Shell of a robot joint, whose axis z crosses a side port's axis x at the datum. From the end at z = −62.85 it centres a 110 mm gear stack that stops at z = −29.85 under twelve M4 screws on a 102 mm circle, and a rubber seam ring grips a 113.6 mm seat, 2.5 mm wide, outside that end; from the opposite, lidded end come an 84.9 × 23 mm stator starting at z = −22.35 with 6 mm of winding beyond each face, a 108.5 mm encoder plate at z = 19.65 under three spacers with M3 studs, which also carry the drive board and the lid (radius 50; 60°, 180°, 300°), and a 5.9 mm brake pin with its spring, down to z = −19.85 (radius 47.5, 150°). The port takes a 110.9 × 6 mm flange seated at x = 63, with ten M4 bolts at 30° steps and a 3 mm dowel toward −z on a 100 mm circle, an M3 radial lock screw opposite, and plugged leads; peak torque is 150 Nm, splashes occur, and 7,500 are needed yearly.

At 7,500 a year a die pays, so this is an A380 pressure casting, powder coated. Everything enters from three directions: gear end, lid end and port. The die's cores and the machining follow the same three, with mostly 1.5° of draft and 0.5 mm left on the seats.

Barrel and port are both 116 mm across, with walls of mostly 2.5 to 5.5 mm, and 1.8 mm under the seam ring. The lid's rim is cut at 21°. It is 60 mm high at the port, which leaves the port's tube whole, and falls to 16 mm opposite, where hands and tools reach the inside.

The stator's seat stands free in a moat, tied to the wall by four ribs. That avoids a thick mass of metal between motor and wall. Three ribs grow into posts for the encoder plate, and a ledge on them centres it. The fourth holds the brake pin's reamed 6 mm bore. In the port, ribs brace the bolt bosses round a slot for the leads.

CAD program (build123d, mm):

```python
"""Large housing."""

import math
from collections import namedtuple
from functools import cache
from build123d import *

LEAD = 0.4  # lead-in chamfer
STOCK = 0.5  # on machined faces of die castings
DRAFT = 1.5
PITCH = {2: 0.4, 2.5: 0.45, 3: 0.5, 4: 0.7, 5: 0.8, 6: 1}
CLEAR = {2: 2.2, 2.5: 2.7, 3: 3.4, 4: 4.5, 5: 5.5, 6: 6.6}
PORT_ANGLES = [side * a for side in (1, -1) for a in range(30, 180, 30)]  # five bolts on each side of the dowel
RING_SEAT = 2.5
RING_STEP = 1.2
POST, POST_WIDE = 16, 6.2  # three cast posts carry the encoder plate
SPACERS = (8, 12, 8)  # from the encoder plate up to board, cable guide and lid
PLATE_T, BOARD_T, GUIDE_T = 1.5, 1.6, 1.5
RIB, POST_RIB = 2, 7.2
PIN_HEAD = 3.5
PIN_FLOAT = 0.5
SPRING_POCKET = 8
SPRING_FITTED = 10
STAR_T = 1.5
STAR_GAP = 0.7
LINING_T = 0.5
THRUST_T = 0.8
WASHER_T = 1.2
KEYHOLE_PLAY = 0.5  # round a port bolt's washer, on the diameter
HEAD = (12, 16, 3)
HEAD_GAP = 0.5
DISC_T = 0.6
MAGNET_T = 2
MOTOR_LEAD_ANGLE = 270
LEAD_NOTCH = 9
NECK = 7
NECK_GRIP = 3
SOCKETS = {"J1": (22.5, 11), "J2": (22.5, -11), "J3": (7, 21), "J4": (20.5, 0), "J5": (0, -21), "J6": (-23, 9), "J7": (-19, -13), "J8": (-3, 21)}
JOINT_SIZES = dict(  # large, small
    name=("Large", "Small"),
    radius=(58, 37.5), wall=(2.5, 2), step=(135.85, 94.65),  # step: from the port's axis to the next joint's axis
    lip=(69, 46.5), seam=(6.5, 6.5), crotch=(1.5, 3), flank=(22, 14),
    rim=(38, 25), slant=(21, 23), lid_top=(64, 53.5), lid_radius=(55.5, 36.3), lid_round=(13, 11), lid_wall=(2, 1.8),
    recess=(55.5, 35.5), flange_t=(6, 5), screw=(4, 3), bolt_circle=(50, 31), bolt_long=(12, 10), dowel=(3, 2),
    bolt_washer=(0.8, 0.5), bolt_washer_d=(8, 6), alignment=(3, 2.5), window=(28, 15), port_deep=(38, 20), boss_draft=(0.75, 1.5),
    ring_stretch=(0.8, 0.55),  # of the flat ring on its seat, on the radius
    # strain wave units of size 25 and 14, with their crossed roller bearings
    gear=(55, 35), gear_pitch=(31.5, 17.5), spline_r=(42.5, 25), spline_t=(8, 6), race_bore=(33.5, 19), race_t=(20.7, 15.1), brim_t=(3.3, 2.4),
    outer_circle=(51, 32), outer_count=(12, 8), outer_long=(35, 25), inner_circle=(38.5, 22), inner_count=(16, 12), inner_long=(20, 16),
    wave_bore=(17.5, 10), wave_t=(9, 5), wave_circle=(20.5, 11.6), wave_screw=(3, 2), wave_long=(8, 6),
    # shafts, bearings and seal as radius and width
    tube=(12.5, 6), tube_bore=(11, 5), grommet_bore=(9.5, 4.4), shaft=(15, 8.5), front_bearing=(16, 9), rear_bearing=(21, 13), bearing_t=(7, 5), ring_t=(1.9, 1.45),
    seal=(18.5, 11.5), seal_t=(4, 3), plate_t=(5, 3), shelf_t=(5, 5), preload_strip=(0.4, 0.25), preload_wide=(1.5, 1.2), retainer_t=(1.5, 1.2),
    # motor and brake
    stator=(42.5, 25), air_gap=(26, 15), stack_t=(23, 14), turns=(6, 3), hub=(19, 11),
    pin_circle=(47.5, 29), pin_angle=(150, 135), pin_d=(6, 5), pin_shank=(22, 14), code_disc=(32, 19), cable_hole=(13, 9),
    spokes=(2, 4), star_ring=(26.5, 15.5), spoke_root=(16, 5.5), spoke_tip=(5.4, 5), spoke_nose=(2.8, 1.4), spoke_blend=(20, 5),
    # The wave washer presses the star between two linings (friction 0.35). It slips at 1.5 and 0.26 Nm: 155 and 26 Nm at the joint,
    # 195 and 33 with the gear's losses. The gears bear 284 and 54 for a moment.
    clutch_force=(100, 30), waves=(4, 3), washer_strip=(0.5, 0.3), washer_wide=(3, 2.3), washer_free=(2.45, 2.65),
    post_circle=(50, 30), post_angle=(60, 54), guide_r=(26, 16), supply=(2.8, 2), motor_bundle=(4.2, 2.6), socket_spread=(1.7, 1),
    # a tab of the encoder plate walls the side port's wires off from the brake; their plugs pass it and the board's notch
    guard_wide=(26, 15), guard_long=(25, 15), port_notch=(13, 9),
    # the gears' limits; at 80% efficiency the motors give 113 and 20 Nm, 226 and 48 at peak
    rated=(108, 11), peak=(150, 28),
)


class Size:
    """One column of JOINT_SIZES, and the levels along the axis that follow from it."""

    def __init__(self, column):
        vars(self).update({key: pair[column] for key, pair in JOINT_SIZES.items()})
        self.seat = self.lip - self.flange_t  # floor of the port's recess
        self.face = self.seat - self.step  # outer face of the output flange
        self.spline = self.face + self.flange_t
        self.end = self.spline + self.seam - RING_SEAT  # output end of the housing
        self.nose = self.spline + 2  # front end of the motor shaft
        self.race = self.spline + self.spline_t
        self.brim = self.race + self.race_t
        self.plate = self.brim + self.brim_t
        self.shelf = self.plate + self.plate_t
        self.floor = self.shelf + self.shelf_t
        self.rear = self.shelf - self.seal_t - 0.5 - self.retainer_t - self.bearing_t
        self.stack = self.shelf + 1.5 + self.turns
        self.deck = self.stack + self.stack_t + self.turns - 3  # top of the stator's seat
        self.star = self.deck + PIN_FLOAT + PIN_HEAD + STAR_GAP
        self.thrust = self.star + STAR_T + LINING_T
        self.clip = self.thrust + THRUST_T + WASHER_T
        self.spring = self.deck + PIN_FLOAT - self.pin_shank + SPRING_POCKET - SPRING_FITTED
        self.encoders = self.deck + POST
        self.disc = self.encoders - HEAD[2] - HEAD_GAP - DISC_T
        self.board = self.encoders + PLATE_T + SPACERS[0]
        self.guide = self.board + BOARD_T + SPACERS[1]
        self.lid_seat = self.guide + GUIDE_T + SPACERS[2]
        self.tube_top = self.encoders + PLATE_T + HEAD[2] + HEAD_GAP + MAGNET_T
        self.board_r = self.post_circle + 4
        self.keyhole = self.bolt_washer_d + KEYHOLE_PLAY
        self.star_r = self.post_circle - 4.1
        self.guard = self.post_circle - 3  # its face toward the brake star
        self.clamp = self.guide + GUIDE_T + NECK - NECK_GRIP / 2
        self.bow_r = self.post_circle + 1.5
        self.sockets = {ref: (x * self.socket_spread, y * self.socket_spread) for ref, (x, y) in SOCKETS.items()}
        self.post_angles = (self.post_angle, 180, -self.post_angle)
        self.port = Plane((self.seat, 0, 0), x_dir=(0, 0, -1), z_dir=(1, 0, 0))
        self.rim_plane = Plane(Pos(0, 0, self.rim) * Rot(0, -self.slant, 0))


LARGE = Size(0)
BELOW = (Align.CENTER, Align.CENTER, Align.MAX)
Holes = namedtuple("Holes", "plane points d depth tap tap_depth ream sink", defaults=(0, 0, False, 0))


def polar(r, angle, *z):
    return (r * math.cos(math.radians(angle)), r * math.sin(math.radians(angle)), *z)


def circle_of(r, count):
    return [polar(r, 360 * (k + 0.5) / count) for k in range(count)]


def lean(depth):
    return depth * math.tan(math.radians(DRAFT))


def level(z, down=False):
    return Plane((0, 0, z), x_dir=(1, 0, 0), z_dir=(0, 0, -1 if down else 1))


def radial(r, angle, z):
    return Plane(polar(r, angle, z), x_dir=(0, 0, 1), z_dir=polar(1, angle, 0))


def half_section(*corners, plane=Plane.XY):
    """The sketch of a round piece: corners (radius, z) or (radius, z, chamfer) about the plane's z."""
    points = []
    for k, corner in enumerate(corners):
        here = Vector(corner[:2])
        neighbours = (corners[k - 1], corners[(k + 1) % len(corners)])
        points += [here + (Vector(n[:2]) - here).normalized() * corner[2] for n in neighbours] if corner[2:] else [here]
    return plane * Face(Wire.make_polygon([(p.X, 0, p.Y) for p in points]))


def band(inner, outer, low, high):
    return half_section((inner, low), (outer, low), (outer, high), (inner, high))


def tapped(plane, points, size, deep, drilled=None, pitch=None, sink=0):
    pitch = pitch or PITCH[size]
    return Holes(plane, points, size - pitch, drilled or deep + 3.5 * pitch, size, deep, sink=sink)


def drill(groups):
    """Cuts each group of holes into the part that is being built."""
    for h in groups.values():
        with Locations(h.plane), Locations(*h.points):
            Cylinder(h.d / 2, h.depth, align=BELOW, mode=Mode.SUBTRACT)
            if h.tap:
                Cylinder(h.tap / 2, h.tap_depth, align=BELOW, mode=Mode.SUBTRACT)
            if h.sink:
                Cone(h.d / 2, h.sink / 2, (h.sink - h.d) / 2, align=BELOW, mode=Mode.SUBTRACT)


def bolt_points(j):
    return [polar(j.bolt_circle, a) for a in PORT_ANGLES]


def post_points(j):
    return [polar(j.post_circle, a) for a in j.post_angles]


def at_alignment(j):
    return radial(j.radius, 180, j.flange_t / 2).location


def port_holes(j, plane):
    """What takes an output flange: ten threads, a clocking dowel, and the hole for the screw that locks the bayonet."""
    return {"port bolts": tapped(plane, bolt_points(j), j.screw, j.bolt_long - j.flange_t + 2 * PITCH[j.screw]),
            "clocking dowel": Holes(plane, [(j.bolt_circle, 0)], j.dowel, j.dowel + 2, ream=True),
            "alignment screw": Holes(Plane(plane.location * at_alignment(j)), [(0, 0)], CLEAR[j.alignment], 3)}


def tee(r, low, high, reach, crotch, flank):
    """A barrel along z with a port of the same radius along x. The blend's radius grows from the crotches to the flanks."""
    out, w = r + crotch, math.sqrt(0.5)
    far, middle = 2 * out - flank, flank * (1 - w)
    barrel = Solid.make_cylinder(r, high - low, level(low))
    port = Solid.make_cylinder(r, reach, Plane.YZ)

    def trimmed(solid, outline):
        prism = Solid.extrude(Face(Wire.make_polygon([(x, -2 * r, z) for x, z in outline])), (0, 4 * r, 0))
        return (solid.faces().filter_by(GeomType.CYLINDER)[0] - prism).faces()

    skin = [*barrel.faces().filter_by(GeomType.PLANE), port.faces().sort_by(Axis.X)[-1],
            *trimmed(barrel, [(0, -flank), (2 * r, -far), (2 * r, far), (0, flank)]),
            *trimmed(port, [(flank, 0), (far, 2 * r), (-r, 2 * r), (-r, -2 * r), (far, -2 * r)])]
    for y in (r, -r):
        for s in (1, -1):
            net = [[(a, b, s * c), (a, b, s * a), (c, b, s * a)] for a, b, c in ((r, 0, out), (r, y, out), (0, y, flank))]
            skin.append(Face.make_bezier_surface(net, [[u * v for v in (1, w, 1)] for u in (1, w, 1)]))
        arcs = [Edge.make_three_point_arc((0, y, s * flank), (middle, y, s * middle), (flank, y, 0)) for s in (1, -1)]
        skin.append(Face(Wire([Edge.make_line((0, y, -flank), (0, y, flank)), *arcs])))
    return Solid(Shell(skin))


@cache
def housing_skin(j):
    with BuildPart() as skin:
        add(tee(j.radius, j.end - 2, j.radius + 12, j.lip + 2, j.crotch, j.flank))
        revolve(band(j.radius - RING_STEP, j.radius + 1, j.end - 3, j.end + RING_SEAT), Axis.Z, mode=Mode.SUBTRACT)
    return skin.part


@cache
def gear_room(j):
    """As cast from the output end."""
    mouth, roof, bore, neck = j.end - STOCK, j.shelf - STOCK, j.gear - STOCK + 0.2, j.stator - 1.5
    with BuildPart() as room:
        revolve(half_section((0, mouth - 30), (j.radius + 3, mouth - 30), (j.radius + 3, mouth), (bore, mouth), (bore - lean(roof - mouth), roof, 0.5),
                             (neck + 0.5, roof), (neck, j.stack + STOCK), (0, j.stack + STOCK)), Axis.Z)
        if j is LARGE:  # cores out the rib under the brake pin
            with BuildSketch(level(roof)):
                with Locations(polar(j.pin_circle, j.pin_angle)):
                    Circle(j.pin_d / 2 + 0.5)
            extrude(amount=j.spring - j.wall - roof, taper=4)
    return room.part


@cache
def motor_room(j):
    """As cast from the lid's end: the stator's seat stands in a moat, tied to the wall by four ribs and notched for the leads. Three ribs go on as posts."""
    top, bore, seat, inside = j.deck, j.stator - STOCK + 0.2, j.stator + j.wall + 0.5, j.radius - j.wall
    with BuildPart() as room:
        with Locations((0, 0, j.radius + 35)):
            Box(2 * (j.radius + j.crotch + 1), 2 * (j.radius + j.crotch + 1), j.radius + 35, align=BELOW)
        split(bisect_by=j.rim_plane, keep=Keep.TOP)
        revolve(half_section((0, j.stack + STOCK), (bore - lean(top - j.stack), j.stack + STOCK), (bore, top, 0.9), (seat, top), (seat + 1.5 * lean(top - j.floor), j.floor, 0.8),
                             (inside - 0.8 * lean(j.radius - j.floor), j.floor, 0.8), (inside, j.radius + 4), (0, j.radius + 4)), Axis.Z)
        with BuildSketch(level(top)):
            for angle, wide in (*((a, POST_RIB) for a in j.post_angles), (j.pin_angle, j.pin_d + 3.5)):
                with Locations(Rot(0, 0, angle) * Pos(j.stator + 1, 0)):
                    Rectangle(j.radius - j.stator, wide, align=(Align.MIN, Align.CENTER))
        extrude(amount=j.floor - 1 - top, taper=-DRAFT, mode=Mode.SUBTRACT)
        with BuildSketch(level(j.encoders + STOCK)):
            with Locations(*[Rot(0, 0, a) * Pos(j.post_circle - 3, 0) for a in j.post_angles]):
                Rectangle(inside - 0.4 - (j.post_circle - 3), POST_WIDE, align=(Align.MIN, Align.CENTER))
        extrude(amount=-POST - STOCK - 1, taper=-DRAFT, mode=Mode.SUBTRACT)
        with BuildSketch(level(top + 1)):
            with Locations(Rot(0, 0, MOTOR_LEAD_ANGLE) * Pos(j.stator + 1.5, 0)):
                Rectangle(8, LEAD_NOTCH)
        extrude(amount=-j.turns - 1.5, taper=2 * DRAFT)
        with BuildSketch(level(top)):  # cored lead for the brake pin's bore
            with Locations(polar(j.pin_circle, j.pin_angle)):
                Circle(j.pin_d / 2 - 0.4)
        extrude(amount=1.5 - j.pin_shank, taper=2)
    return room.part


@cache
def port_room(j):
    """As cast from the side: the recess, ribbed pockets round the bolt bosses, and the cable slot."""
    top, inside = j.port.offset(STOCK), j.recess - 2
    slot_long = inside - j.window / 2 - 3
    with BuildPart() as room:
        revolve(half_section((0, STOCK), (inside, STOCK), (inside - lean(j.port_deep), -j.port_deep), (0, -j.port_deep), plane=j.port), Axis.X)
        Cylinder(j.radius, 3 * j.radius, rotation=(0, 0, 180), mode=Mode.SUBTRACT)
        with BuildSketch(top):
            with Locations(*[Rot(0, 0, a) * Pos(j.window / 2, 0) for a in range(-120, 121, 30)]):
                Rectangle(j.bolt_circle - j.window / 2, RIB, align=(Align.MIN, Align.CENTER))
        extrude(amount=-j.port_deep - 1, taper=-DRAFT, mode=Mode.SUBTRACT)
        with BuildSketch(top):
            for angle in (0, *PORT_ANGLES):
                SlotCenterPoint(polar(j.bolt_circle + 3, angle), polar(j.bolt_circle, angle), j.screw + 3)
        extrude(amount=-j.port_deep - 1, taper=-j.boss_draft, mode=Mode.SUBTRACT)
        with BuildSketch(top):
            SlotCenterPoint((-slot_long / 2, 0), (0, 0), j.window + 2 * RIB)
            Rectangle(j.radius, j.window + RIB, align=(Align.MAX, Align.CENTER))
        extrude(amount=-j.port_deep / 2, taper=-DRAFT, mode=Mode.SUBTRACT)
        with BuildSketch(top):
            SlotCenterPoint((-slot_long / 2, 0), (0, 0), j.window)
        extrude(amount=j.stator + 6 - j.seat, taper=2 * DRAFT)
        revolve(half_section((0, STOCK), (j.recess - STOCK - 0.2, STOCK), (j.recess - STOCK + 0.2, j.flange_t + STOCK), (j.radius + 1, j.flange_t + STOCK),
                             (j.radius + 1, j.flange_t + 30), (0, j.flange_t + 30), plane=j.port), Axis.X)
    return room.part


def housing_holes(j):
    return {"gear screws": tapped(level(j.shelf, down=True), circle_of(j.outer_circle, j.outer_count), j.screw, j.shelf_t + 1.5, j.shelf_t + 3),
            "spacer threads": tapped(level(j.encoders), post_points(j), 3, 6.5),
            "brake pin counterbore": Holes(level(j.deck), [polar(j.pin_circle, j.pin_angle)], j.pin_d, j.deck - j.spring, ream=True),
            **port_holes(j, j.port)}


L = LARGE
j = L

with BuildPart() as housing:
    add(housing_skin(j))
    for room in (gear_room(j), motor_room(j), port_room(j)):
        add(room, mode=Mode.SUBTRACT)
    # gear seat, stator seat, the posts' tops with the ledge that centres the encoder plate, and port recess
    revolve(half_section((0, j.end - 1), (j.radius, j.end - 1), (j.radius, j.end), (j.gear, j.end, LEAD), (j.gear, j.shelf), (0, j.shelf)), Axis.Z, mode=Mode.SUBTRACT)
    revolve(half_section((0, j.stack), (j.stator, j.stack), (j.stator, j.encoders), (j.board_r + 0.3, j.encoders), (j.board_r + 0.3, j.encoders + 1), (0, j.encoders + 1)), Axis.Z, mode=Mode.SUBTRACT)
    revolve(half_section((0, 0), (j.recess, 0), (j.recess, j.flange_t, LEAD), (j.radius + 1, j.flange_t), (j.radius + 1, j.flange_t + 1), (0, j.flange_t + 1), plane=j.port), Axis.X, mode=Mode.SUBTRACT)
    drill(housing_holes(j))

result = housing.part
```
